- A level platform in a drone's landing gear, with the battery on top and the parcel box below.
- Datum: midway between the four leg collars, on the platform's underside, x forwards.
- Support: four leg collars, each with two M4 threads, at x = ±57 ± 5.5 and y = ±155.7.
- Battery: 250 x 176 mm, 8 kg. Its rails have M4 holes at x = -90, 0 and 90, y = ±98.5; its front stop at x = 136.5, y = ±15.
- Two straps, 25 mm wide, run lengthwise round pack and platform at y = ±48.
- Box: M4 holes at x = ±95, y = ±78; about 1 kg, with up to 5 kg inside.
- At full thrust everything feels 28.7 m/s², gravity included: 14 kg gives 400 N.
- Rain and salt air. One a drone, 50 a year.

The tray spans from leg to leg with 400 N between, and has to be light. I rout it from 2.5 mm sheet of 7075-T6 and anodise it. A flat plate needs no bending, and all its holes come from one set-up.

It is 286 mm long and 328 mm wide. The full length is kept only as far out as the pack needs it. Beyond y = ±94 the edges run in towards the four collars, so there's no idle metal at the corners. All outer corners are rounded to 8 mm.

Six windows of 56 x 46 mm lighten the middle, where the rails carry the pack past them. They leave webs of 16 mm, with 10 mm corner radii against cracks. Strap slots 8 mm wide lie just beyond both ends of the pack, so the straps pull straight down. All screw holes are 4.5 mm.

I estimate a peak stress of about 140 MPa at full thrust. That is well under yield but still to be tested.

The model, in build123d:

```python
"""Tray."""

import math
from build123d import *

CLEAR = {3: 3.4, 4: 4.5, 5: 5.5}
TRAY_T = 2.5
LEG_X = 57
LEG_LEAN = 20
SKID_Y = 338
SKID_Z = 17
COLLAR_HOLES = [(5.5, -22), (-5.5, -22)]
TRAY_Z, TRAY_X, TRAY_Y, TRAY_EAR_X, TRAY_EAR_Y = 460, 142, 94, 76, 164
BATTERY = (250, 176, 125)
GUIDE_Y, GUIDE_HOLES = BATTERY[1] / 2 + 0.5, [(x, 10) for x in (-90, 0, 90)]
STRAP_Y = 48
STRAP_W = 25
STRAP_SLOT = 8
STOP_HOLES = [(11.5, 15), (11.5, -15)]
RAIL_Y = 78
BOX_HOLES = [(x, y) for x in (-95, 95) for y in (-RAIL_Y, RAIL_Y)]
CUT = Mode.SUBTRACT


def outline(points, plane=Plane.XY, radius=0):
    """A closed polygon on a plane, its corners rounded."""
    with BuildSketch(plane) as sketch:
        Polygon(*points, align=None)
        if radius:
            fillet(sketch.vertices(), radius)
    return sketch.sketch


def mirrored(half):
    """A symmetric outline from its points on the +y side."""
    return half + [(x, -y) for x, y in reversed(half)]


def leg_y(z):
    return SKID_Y - (z - SKID_Z) * math.tan(math.radians(LEG_LEAN))


LEGS = [(x, side) for side in (-1, 1) for x in (LEG_X, -LEG_X)]
TRAY_HOLES = [(x + side * u, side * (leg_y(TRAY_Z - TRAY_T) + v)) for x, side in LEGS for u, v in COLLAR_HOLES]
STOP_X = BATTERY[0] / 2
GUIDE_SCREWS = [(x, s * (GUIDE_Y + y)) for s in (1, -1) for x, y in GUIDE_HOLES]

edge = outline(mirrored([(TRAY_X + 2, TRAY_Y), (TRAY_EAR_X, TRAY_EAR_Y), (-TRAY_EAR_X, TRAY_EAR_Y), (-TRAY_X, TRAY_Y)]), radius=8)
with BuildPart() as tray:
    with BuildSketch():
        add(edge)
        with Locations(*TRAY_HOLES, *BOX_HOLES, *GUIDE_SCREWS, *[(STOP_X + x, y) for x, y in STOP_HOLES]):
            Circle(CLEAR[4] / 2, mode=CUT)
        with GridLocations(BATTERY[0] + STRAP_SLOT, 2 * STRAP_Y, 2, 2):
            SlotOverall(STRAP_W + STRAP_SLOT, STRAP_SLOT, rotation=90, mode=CUT)
        with GridLocations(72, 62, 3, 2):
            RectangleRounded(56, 46, 10, mode=CUT)
    extrude(amount=TRAY_T)

result = tray.part
```
